The front end of a travelling beam needs a cap that carries the gripper, anchors the drive belt and holds the beam's cover strip. Positions are y from the beam's middle, z from its underside.

- Beam: 90 wide, 92 high. M5 threads at (20.5, 54.5), (24, 18), (−38.5, 86.5), (−39, 6); 7 mm hollow dowels round the middle two stand out 4 mm.
- Gripper: four M8 at y ±32.5, z 13.5 and 78.5. Centring sleeves: 9 mm, 20 mm out in a cross round a 7 mm one at (0, 35).
- Belt: an M8 screw at (35, 47) pulls inward with 1,200 N.
- Strip: 62 mm wide, enters 9 mm at z 92. Its clamp, 52 x 9.5 and reaching z 102.5, pushes up with 1.7 kN; two set screws at y ±20, 5 mm beyond the beam's end, need a key from above.

The 30 kg payload sits 100 mm out and is lifted at 15 m/s². In a set-up crash a buffer holder presses on the inner face with up to 7 kN. Everything passes a window 100 x 120 mm. Keep dust out of the beam. 1,000 a year.

Payload, belt and crash loads all meet in this cap, so it is one solid piece, milled from 6061-T6 plate and anodised. It is 20 mm thick. That gives the gripper's M8 threads 14 mm of depth in aluminium and still leaves them blind, so no dust enters the beam through them. The M5 and M8 screw heads sink 0.5 mm below the face, and the gripper plate lies flat.

The hollow dowels centre the cap and take the payload's shear. One seat is round; the other is a short slot pointing at it, so it sets only the angle and small errors in spacing do no harm.

The cap stands 105 mm high, 13 above the beam, to house the strip's clamp in a pocket 10 mm deep. The pocket's roof is 2.5 mm thick. Taken as a cantilever it sees 1,700 × 5 / (59 × 2.5² / 6) = 138 MPa, about half the yield. Two 4 mm holes in it pass the key. At 90 x 105 mm the cap clears the window.

The model, in CadQuery:

```python
"""Front end cap."""

import math

import cadquery as cq

PITCH = {3: 0.5, 5: 0.8, 6: 1, 8: 1.25}
TAP_DRILL = {3: 2.5, 5: 4.2, 6: 5, 8: 6.8}
CLEARANCE = {3: 3.4, 5: 5.5, 6: 6.6, 8: 9}
COUNTERBORE = {5: 9, 6: 11, 8: 15}
SLEEVE_D, SLEEVE_DEEP = 9, 2.1  # H7 seats for the user's centring sleeves
EDGE = 0.5  # broken edges and lead-ins
REAM_STOCK = 0.2  # on the diameter
PROFILE_W = 90
PROFILE_H = 92
PROFILE_R = 3
CAP_T, CAP_H = 20, 105
CAP_SCREWS = [(20.5, 54.5), (24, 18), (-38.5, 86.5), (-39, 6)]
CAP_DOWELS = CAP_SCREWS[1:3]  # hollow, round two screws; they centre the payload's face and take its shear
CAP_DOWEL_D = 7
CAP_DOWEL_SEAT = 4.5
CAP_SQUARE = 65  # four M8 for the payload, about the profile's middle
CAP_CROSS_Z, CAP_CROSS = 35, 20  # four sleeve seats round a smaller one
MIDDLE_SEAT_D, MIDDLE_SEAT_DEEP = 7, 1.6  # for a centring sleeve 7
PAYLOAD_THREAD = 14  # blind, so that no dust enters the beam
HEAD_SINK = 0.5  # screw heads lie this far under their faces
BELT_Z = 47
TENSION_Y = 35
DOWEL_PLAY = 0.02
DOWEL_FLOAT = 1
STRIP_POCKET_W, STRIP_POCKET_TOP, STRIP_POCKET_DEEP = 59, 102.5, 10
STRIP_SLIT_W = 67
STRIP_SLIT_H = 3.5
STRIP_SCREW_X, STRIP_SCREW_Y, STRIP_KEY_HOLE = 5, 20, 4
SIDES = (-1, 1)

CAP_SQUARE_HOLES = [(a * CAP_SQUARE / 2, (PROFILE_H + b * CAP_SQUARE) / 2) for a in SIDES for b in SIDES]
CAP_CROSS_HOLES = [(a * CAP_CROSS, CAP_CROSS_Z + b * CAP_CROSS) for a, b in ((1, 0), (0, 1), (-1, 0), (0, -1))]


def bore(body, points, d, depth):
    """Holes to a given depth from the outer face, at points in y and z."""
    outer = cq.Workplane("YZ", origin=(-CAP_T, 0, 0))
    return body.cut(outer.pushPoints(points).circle(d / 2).extrude(depth))


def tapped(body, points, size, depth):
    """Blind threads, with their core holes three pitches deeper."""
    body = bore(body, points, size, depth)
    return bore(body, points, TAP_DRILL[size], depth + 3 * PITCH[size])


def strip_recess(width, height, radius):
    """A rounded recess in the inner face, standing on the profile's top."""
    return (
        cq.Workplane("YZ")
        .center(0, PROFILE_H + height / 2)
        .rect(width, height)
        .extrude(-STRIP_POCKET_DEEP)
        .edges("|X")
        .fillet(radius)
    )


def cap_dowel_slot():
    """It points at the first dowel, so that the second only sets the angle."""
    (y1, z1), (y2, z2) = CAP_DOWELS
    angle = math.degrees(math.atan2(z1 - z2, y1 - y2))
    d = CAP_DOWEL_D + DOWEL_PLAY
    return cq.Workplane("YZ").center(y2, z2).slot2D(d + DOWEL_FLOAT, d, angle).extrude(-CAP_DOWEL_SEAT)


def make_front_end_cap():
    """Its inner face lies on x = 0."""
    cap = (
        cq.Workplane("YZ")
        .center(0, CAP_H / 2)
        .rect(PROFILE_W, CAP_H)
        .extrude(-CAP_T)
        .edges("|X")
        .fillet(PROFILE_R)
        .faces("<X")
        .edges()
        .chamfer(EDGE)
    )

    # pocket for the strip and its clamp
    pocket = strip_recess(STRIP_POCKET_W, STRIP_POCKET_TOP - PROFILE_H, 3)
    cap = cap.cut(pocket.union(strip_recess(STRIP_SLIT_W, STRIP_SLIT_H, 1.7)))
    key_holes = (
        cq.Workplane("XY", origin=(0, 0, CAP_H))
        .pushPoints([(-STRIP_SCREW_X, side * STRIP_SCREW_Y) for side in SIDES])
        .circle(STRIP_KEY_HOLE / 2)
        .extrude(STRIP_POCKET_TOP - CAP_H)
    )
    cap = cap.cut(key_holes)  # the key reaches the clamp's set screws

    cap = bore(cap, CAP_SCREWS, CLEARANCE[5], CAP_T)
    cap = bore(cap, CAP_SCREWS, COUNTERBORE[5], 5 + HEAD_SINK)

    # a reamed seat with a lead-in; the drill goes 1 deeper than the reamer
    first = cq.Workplane("YZ").center(*CAP_DOWELS[0])
    cap = cap.cut(first.circle((CAP_DOWEL_D + DOWEL_PLAY) / 2).extrude(-CAP_DOWEL_SEAT))
    cap = cap.edges(cq.selectors.NearestToPointSelector((0, *CAP_DOWELS[0]))).chamfer(EDGE)
    drill = cq.Workplane("YZ").center(*CAP_DOWELS[0])
    cap = cap.cut(drill.circle((CAP_DOWEL_D - REAM_STOCK) / 2).extrude(-(CAP_DOWEL_SEAT + 1)))
    cap = cap.cut(cap_dowel_slot())

    cap = bore(cap, [(TENSION_Y, BELT_Z)], CLEARANCE[8], CAP_T)
    cap = bore(cap, [(TENSION_Y, BELT_Z)], COUNTERBORE[8], 8 + HEAD_SINK)
    cap = tapped(cap, CAP_SQUARE_HOLES, 8, PAYLOAD_THREAD)
    cap = bore(cap, CAP_CROSS_HOLES, SLEEVE_D, SLEEVE_DEEP)
    return bore(cap, [(0, CAP_CROSS_Z)], MIDDLE_SEAT_D, MIDDLE_SEAT_DEEP)


result = make_front_end_cap()
```
